A servo motor drives its wheel's gears through this 12-tooth pinion, which sits in the motor's short hollow shaft. The shaft has a 12 mm bore, 24 mm deep, with a keyway for a 4 mm key.

Outward from the shaft's end, three planets of 36 teeth lie between 0.95 and 11.35 mm, with their axes 30 mm from the motor's. They are module 1.25, 20 degrees, and shifted inward by 0.4 module. The next shaft's end is at 13 mm. Peak torque is 19.2 N m, at up to 3000 rpm and in both directions. The motor's ball bearings must not be loaded by a press during fitting. It runs in fluid grease; 400 are made a year.

Twelve teeth at 20 degrees would be undercut, so the sun is shifted outward by 0.4 module. This matches the planets' inward shift and keeps the axes 30 mm apart. Its tips are at 18.5 mm, and the teeth run 11.85 mm from the shaft's end, just past the planets and 1.15 mm short of the next shaft.

Few teeth and many turns wear a gear fast, so it is hobbed in 16MnCr5 and case-hardened.

Teeth and shank are one piece. The shank is ground to 11.97 mm and is 22 mm long. That is thinner than the teeth's root, so the hob runs out freely. It slides into the shaft by hand with retaining compound and a 4 × 4 × 16 mm key. At peak the force at the shank's surface is 19.2 / 0.006 = 3.2 kN, which over about 730 mm² of bond is 4.4 MPa. The key backs the bond up.

The part in CadQuery (millimetres):

```python
"""First sun. z runs along the axle from the middle of the wheel: the motor shaft's end is at z = 40.5, the teeth lie below it and the shank above."""

from math import acos, cos, degrees, pi, radians, sin, tan
import cadquery as cq

PLAY = 0.03  # off the shaft of a pilot or journal
LEAD = 0.5  # lead-in chamfer
PRESSURE_ANGLE = 20
MODULE_1 = 1.25
SUN_1 = 12
SHIFT_1 = 0.4
THIN_1 = 0.06
THRUST_1 = (10, 24, 1)
END_FLOAT = 0.15  # each side of a planet
CASE_FLOOR_Z = 28
SHANK_D, SHANK_L, SHANK_KEY, SHANK_KEYSEAT = 12, 22, (4, 16), 2.5  # DIN 6885
PLANET_1_Z = CASE_FLOOR_Z + THRUST_1[2] + END_FLOAT
SHAFT_END_Z = 40.5


def polar(radius, angle):
    return radius * cos(radians(angle)), radius * sin(radians(angle))


def flank(module, count, shift, thin, tip, root):
    """One flank from root to tip, as (radius, angle from the tooth's middle): radial up to the base circle, then involute."""
    alpha, pitch = radians(PRESSURE_ANGLE), module * count / 2
    base, low, high = pitch * cos(alpha), pitch + module * (shift - root), pitch + module * (shift + tip)
    half = (module * (pi / 2 + 2 * shift * tan(alpha)) - thin) / 2 / pitch + tan(alpha) - alpha
    radii = [base + (high - base) * (k / 5) ** 1.5 for k in range(6)]
    points = [(r, degrees(half - tan(acos(min(1, base / r))) + acos(min(1, base / r)))) for r in radii]
    return [(low, points[0][1]), *points]


def teeth(module, count, shift=0, thin=0, tip=1.1, root=1.25):
    """Outline of a spur gear with a tooth on +X; the blank gives the tips."""
    side, step = flank(module, count, shift, thin, tip, root), 360 / count
    (low, wide), (high, narrow) = side[0], side[-1]
    outline = cq.Workplane("XY").moveTo(*polar(low, -wide))
    for k in range(count):
        middle = k * step
        rise = [polar(r, middle - a) for r, a in side]
        fall = [polar(r, middle + a) for r, a in reversed(side)]
        outline = (
            outline.lineTo(*rise[1])
            .spline(rise[2:], includeCurrent=True)
            .threePointArc(polar(high, middle), fall[0])
            .spline(fall[1:-1], includeCurrent=True)
            .lineTo(*fall[-1])
            .threePointArc(polar(low, middle + step / 2), polar(low, middle + step - wide))
        )
    return outline.close()


def tip_radius(module, count, shift):
    return module * (count / 2 + 1 + shift)


def first_sun_section():
    tip, shank, z0, end = tip_radius(MODULE_1, SUN_1, SHIFT_1), (SHANK_D - PLAY) / 2, PLANET_1_Z - LEAD, SHAFT_END_Z + SHANK_L
    return (
        cq.Workplane("XZ")
        .moveTo(0, z0)
        .lineTo(tip - LEAD, z0)
        .lineTo(tip, z0 + LEAD)
        .lineTo(tip, SHAFT_END_Z)
        .lineTo(shank, SHAFT_END_Z)
        .lineTo(shank, end - LEAD)
        .lineTo(shank - LEAD, end)
        .lineTo(0, end)
        .close()
    )


def keyseat(key, r, z):
    """Seat of a round-ended key in a shaft along z; its floor lies r from the axis, on +X."""
    return cq.Workplane("YZ", origin=(r, 0, z)).slot2D(key[1], key[0], 90).extrude(key[0])


result = (
    first_sun_section()
    .revolve(360, (0, 0, 0), (0, 1, 0))
    .intersect(teeth(MODULE_1, SUN_1, SHIFT_1, THIN_1).extrude(SHAFT_END_Z + SHANK_L + 1))
    .cut(keyseat(SHANK_KEY, SHANK_D / 2 - SHANK_KEYSEAT, SHAFT_END_Z + SHANK_L / 2))
)
```
